Gas enters the main valve of a pumping station from the side through this short neck, which joins the valve's shell to a duct and should hinder the flow as little as possible. The shell is a tube 153 inside and 159 outside, with a radial hole of 104.1; the duct, 104 outside, meets the neck's axis 138.6 from the shell's axis and turns off by 60 degrees in the same horizontal plane, its end cut at half that angle. A valve disc 138 across rises past the hole inside the shell, the pressure is 1e-6 mbar inside and 1 bar outside, users bake the neighbouring manifold at 100 °C, and 40 necks are needed a year.

At 1e-6 mbar the flow through a long tube goes with the cube of its bore, so the wall should be thin. I use 304 tube of 104 x 2, which welds to shell and duct and stands the bake. A 3 wall would cut the bore to 98 and the flow to 0.98³ = 94%. The 2 wall is ample against the atmosphere: as a long tube it buckles at 193,000/(4 x 0.91) x (2/51)³ = 3.2 MPa, against 0.1.

One end is sawn at 30 degrees, half the turn, so that it meets the duct's cut in a matching oval and one weld makes the elbow.

The other end passes through the shell's hole and is milled to a saddle 153 across, flush with the shell's bore. The disc passes that bore with only 7.5 to spare, so a square end pushed in far enough to close the hole all round would stand in its way.

The part in build123d (millimetres):

```python
"""Valve neck. Runs along x from the valve's axis to the mitre of the elbow."""

from build123d import *

X = Vector(1, 0, 0)
Z = Vector(0, 0, 1)
UP = (Align.CENTER, Align.CENTER, Align.MIN)
PUMP_Y = 360
PIPE_R = 52
PIPE_WALL = 2
SHELL_R = 79.5
SHELL_WALL = 3
BRANCH_Y = 480
NECK_ANGLE = 60
NECK_WAY = X.rotate(Axis.Z, NECK_ANGLE)
NECK_L = (BRANCH_Y - PUMP_Y) / NECK_WAY.Y


def at(point, z=Z, x=None):
    """A place whose z axis, and x axis if given, point the ways named."""
    return Location(Plane(origin=point, z_dir=z, x_dir=x))


def rod(points, way, d, length, mode=Mode.ADD):
    with Locations(*[at(p, way) for p in points]):
        Cylinder(d / 2, length, align=UP, mode=mode)


def drill(points, way, d, depth):
    rod(points, way, d, depth, Mode.SUBTRACT)


def pipe(start, way, length, r=PIPE_R):
    rod([start], way, 2 * r, length)
    drill([start], way, 2 * (r - PIPE_WALL), length)


with BuildPart() as neck:
    pipe((0, 0, 0), X, NECK_L + PIPE_R)
    split(bisect_by=Plane(origin=(NECK_L, 0, 0), z_dir=X.rotate(Axis.Z, -NECK_ANGLE / 2)), keep=Keep.BOTTOM)
    Cylinder(SHELL_R - SHELL_WALL, 4 * PIPE_R, mode=Mode.SUBTRACT)

result = neck.part
```
